A mapping aircraft's camera looks down through a round glass pane in the belly. We need the part that holds the pane in from below and comes off from outside when the glass must be changed.

Heights are from the belly's outer face, upward; the centre is the lens axis. The pane is 40 mm across with its underside at 6.0 mm. A foam gasket ring, 40 mm outside, 35 inside and 2 mm thick when free, goes under it and wants squeezing to 1.4 mm. The recess is 45.75 mm across, with a round ear of 4.5 mm radius fore and aft, centred 26.0 mm from the axis and joined to the round by straight flanks tangent to both. It ends at a flat step 4.6 mm up, with an M3 thread in each ear. The view needs 35 mm clear at the glass and 42 mm at the belly.

The aircraft slides on this belly through grass and grit, so nothing may stand proud. 40 a year.

The part is a ring with two ears, 4.6 mm thick: it seats on the step and ends flush with the belly. Seating on the step, not on the glass, fixes the gasket's gap at 1.4 mm however hard the screws are driven.

I print it in PA12 powder. It is tough enough to slide on, and the funnel and ears need no tool. The outline is 0.2 mm smaller than the recess all round, and the upper edge has a 0.3 mm chamfer to find its way in.

The bore is a straight funnel from 43 mm at the belly to 37 mm at the top, where the view is 36.6 mm wide. That leaves 1.2 mm of wall at the mouth. A bore already down to 35 mm at 3.8 mm up, where the view is still 37.6 mm wide, would cut 1.3 mm off it all round. The gasket's 35 mm hole would cut 0.8 mm off it at the frame's top, so I ask the gasket's designer to open that hole to 37 mm. This leaves a ring 1.5 mm wide, which the frame supports over its full width. Each ear has a 3.4 mm hole and a counterbore of 6.2 by 2.1 mm. An M3 button head, 1.65 mm high, sits 0.45 mm below the surface, with 2.5 mm of nylon under it.

The model, in FreeCAD:

```python
"""Window frame, drawn about the lens's axis at its height in the aircraft: z is up, y aft, and the belly's outer face lies at z = -53.5."""

import math
import FreeCAD as App
import Part
from FreeCAD import Vector

SIDES = (1, -1)  # aft, fore
PRINT_PLAY = 0.4
BELLY = -53  # underside of the foam; a skid, a sheet SKID_T thick, covers it and is the belly's outer face
SKID_T = 0.5
WINDOW_D = 48
WINDOW_EAR = 5.6
WINDOW_SLEEVE = 1
WINDOW_THROAT = 37  # at the frame's top, where the view is 36.6 wide; the gasket's hole is to match
WINDOW_MOUTH = 43
PANE_RECESS = 6
GASKET_T = 2
GASKET_SQUEEZE = 0.6
WINDOW_CBORE = (6.2, 2.1)
WINDOW_SCREWS = [(0, s * (WINDOW_D / 2 - WINDOW_EAR) * math.sqrt(2)) for s in SIDES]
WINDOW_Z = BELLY - SKID_T
PANE_Z = WINDOW_Z + PANE_RECESS
GASKET_Z = PANE_Z - GASKET_T + GASKET_SQUEEZE


def window_plan(inset=0.0):
    """Round, with an ear fore and aft, about the lens's axis."""
    side_r, ear_r = WINDOW_D / 2 - inset, WINDOW_EAR - inset
    side, ear = side_r / math.sqrt(2), ear_r / math.sqrt(2)
    aft, fore = (y for x, y in WINDOW_SCREWS)

    def arc(*points):
        return Part.Arc(*(Vector(x, y, WINDOW_Z) for x, y in points)).toShape()

    def line(*points):
        return Part.LineSegment(*(Vector(x, y, WINDOW_Z) for x, y in points)).toShape()

    return Part.Face(Part.Wire([
        arc((side, -side), (side_r, 0), (side, side)),
        line((side, side), (ear, aft + ear)),
        arc((ear, aft + ear), (0, aft + ear_r), (-ear, aft + ear)),
        line((-ear, aft + ear), (-side, side)),
        arc((-side, side), (-side_r, 0), (-side, -side)),
        line((-side, -side), (-ear, fore - ear)),
        arc((-ear, fore - ear), (0, fore - ear_r), (ear, fore - ear)),
        line((ear, fore - ear), (side, -side)),
    ]))


SEAT_INSET = 0.125  # glue gap between the foam and the part that has the recess

height = GASKET_Z - WINDOW_Z
part = window_plan(SEAT_INSET + WINDOW_SLEEVE + PRINT_PLAY / 2).extrude(Vector(0, 0, height))
part = part.makeChamfer(0.3, [e for e in part.Edges if abs(e.CenterOfMass.z - GASKET_Z) < 1e-4])
part = part.cut(Part.makeCone(WINDOW_MOUTH / 2, WINDOW_THROAT / 2, height, Vector(0, 0, WINDOW_Z)))
for x, y in WINDOW_SCREWS:
    at = Vector(x, y, WINDOW_Z)
    cbore_d, cbore_depth = WINDOW_CBORE
    part = part.cut(Part.makeCylinder(cbore_d / 2, cbore_depth, at))
    part = part.cut(Part.makeCylinder((3 + PRINT_PLAY) / 2, PANE_RECESS, at))

result = part
Part.show(result)
```
